- The large pulley that drives a robot's tool flange through gears in the wrist.
- Datum: the shoulder on its shaft; distances run outward.
- Shaft: 9 mm diameter, 8 long beyond the 10 mm shoulder, with a 3 × 3 × 8 key.
- Behind the shoulder, a 30 mm bearing housing ends at −0.5 and a 54 mm collar at −5.
- Belt: 5 mm pitch HTD, 9 wide, running between −3 and 6.4. The motor's pulley has 15 teeth and a flange on its outer side only. Reduction 10:3.
- A cover stands at 8, and at 9.2 within 17 mm of the axis.
- Peak torque 2.4 N m, reversing often, at about 1,200 rpm. Play on the shaft shows at the weld.
- 1,500 a year.

A 10:3 reduction from 15 teeth gives 50 teeth, 78.4 mm over the tips. The belt has to run partly behind the shaft's shoulder, over the bearing housing. So the back of the pulley is a cup, 36 mm in bore, that reaches over the 30 mm housing, and the cup's floor seats on the shoulder. That brings the belt close to the bearings.

The hub uses all 8 mm of shaft. It ends in a 22 mm boss, which stays inside the cover's deeper spot. The single flange is on the inner side, opposite the motor pulley's, and clears the collar by 0.4 mm.

Torque reverses all day, so a key alone would rattle loose. The 9.03 mm bore leaves 0.03 mm for retaining compound, and an M4 set screw, reached by a hole through the rim, locks the key.

It is turned from 6061-T6, with grooves milled and the keyway broached.

The model, in CadQuery:

```python
"""T pulley. Z runs outward along the shaft, whose shoulder is at z = 3."""

import math
import cadquery as cq

POINT = 0.3  # length of a 118 degree drill point, in diameters
KEYS = {3: (1.8, 1.4), 5: (3, 2.3), 6: (3.5, 2.8)}  # DIN 6885 square keys: the groove's depth in shaft and hub

BELT_PITCH = 5  # HTD 5M, 9 wide
T_PULLEY_TEETH = 50

TOOTHED_WIDTH = 9.4
GROOVE, GROOVE_DEPTH, PULLEY_FLANGE = 3.2, 2.2, 1.6
BONDED = 0.03  # play of a pulley's bore


def pulley_tips(teeth):
    return round(teeth * BELT_PITCH / math.pi - 1.14, 2)


SMALL_KEY = 3
KEY_LENGTH = 8  # of the key in the shaft: one end round, the other flush with the shaft's
T_PULLEY_CUP, T_SET_Z = 3, 6.2  # heights of the cup's floor, which seats on the shoulder, and of the set screw
T_PULLEY_SEAT, T_HUB_END = 9, T_PULLEY_CUP + KEY_LENGTH

tip = pulley_tips(T_PULLEY_TEETH) / 2
rim = round(2 * tip + 4) / 2
bore = (T_PULLEY_SEAT + BONDED) / 2
cup, boss = 36 / 2, 22 / 2
edge = 0.3

# Teeth from z = 0, and one flange under them
pulley = (
    cq.Workplane("XZ")
    .polyline([
        (cup + edge, -PULLEY_FLANGE),
        (rim - edge, -PULLEY_FLANGE),
        (rim, -PULLEY_FLANGE + edge),
        (rim, -edge),
        (rim - edge, 0),
        (tip, 0),
        (tip, TOOTHED_WIDTH - edge),
        (tip - edge, TOOTHED_WIDTH),
        (boss, TOOTHED_WIDTH),
        (boss, T_HUB_END - edge),
        (boss - edge, T_HUB_END),
        (bore + edge, T_HUB_END),
        (bore, T_HUB_END - edge),
        (bore, T_PULLEY_CUP + edge),
        (bore + edge, T_PULLEY_CUP),
        (cup, T_PULLEY_CUP),
        (cup, -PULLEY_FLANGE + edge),
    ])
    .close()
    .revolve(360, (0, 0), (0, 1))
)

grooves = (
    cq.Workplane("XY")
    .polarArray(tip - GROOVE_DEPTH + 3, 0, 360, T_PULLEY_TEETH)
    .slot2D(6, GROOVE)
    .extrude(TOOTHED_WIDTH)
)

# In a hub, on +x
keyway = (
    cq.Workplane("XY", origin=(0, 0, T_PULLEY_CUP))
    .box(bore + KEYS[SMALL_KEY][1], SMALL_KEY, KEY_LENGTH, centered=(False, True, False))
)

access = (
    cq.Workplane("XZ", origin=(0, 0, T_SET_Z))
    .polyline([(tip, 0), (tip, 4.2 / 2), (12, 4.2 / 2), (12 - POINT * 4.2, 0)])
    .close()
    .revolve(360, (0, 0), (1, 0))
)

# Tapped toward the axis from +x
set_hole = cq.Workplane("YZ", origin=(12, 0, T_SET_Z)).circle(4 / 2).extrude(-9)

result = pulley.cut(grooves).cut(keyway).cut(access).cut(set_hole)
```
